Under the spinning blades of a mower, a free-turning disc rides over humps and keeps the blades off the ground. It is clamped between a hub flange 52 mm across above and a cap 55 mm across below. The cap's 27.8 mm spigot passes through it, and three 3 mm screws stand on a 41 mm circle. The blades turn 2.6 mm above the flange's lower face. Their screws, with 8.5 mm heads, circle at 102.3 mm radius and must be reached from below with everything in place. The ground may push up with 20 N at the edge. Wet grass and fertiliser; 3,000 a year.

The blade screws set the size. Their heads reach in to a radius of 98 mm, so a radius of 96 mm leaves them open to a key and still covers more than half of the blade circle.

Aluminium 5052 resists wet grass and fertiliser without paint and adds little to the weight that a hump must lift. At 1.9 mm thick, 20 N at the edge acts 70 mm outside the hub flange. Taking a strip as wide as the flange, that gives about 45 MPa and 1.1 mm of bending, within the 2.6 mm to the blades. A flat disc needs only laser cutting, and tumbling rounds the edges that slide on the turf. The centre hole is 28.4 mm for the spigot, with three 3.4 mm holes round it.

CAD program (CadQuery, mm):

```python
"""Skid plate."""

import math
import cadquery as cq

SMALL_CLEAR = 3.4
SKID_R = 96
SKID_THICK = 1.9
SKID_SCREW_R = 20.5


def polar(r, angle):
    return r * math.cos(math.radians(angle)), r * math.sin(math.radians(angle))


SKID_SCREWS = [polar(SKID_SCREW_R, angle) for angle in (90, 210, 330)]
SKID_HOLES = [(0, 0, 28.4), *[(x, y, SMALL_CLEAR) for x, y in SKID_SCREWS]]

plate = cq.Workplane("XY").circle(SKID_R)
for x, y, d in SKID_HOLES:
    plate = plate.moveTo(x, y).circle(d / 2)
plate = plate.extrude(SKID_THICK)

result = plate
```
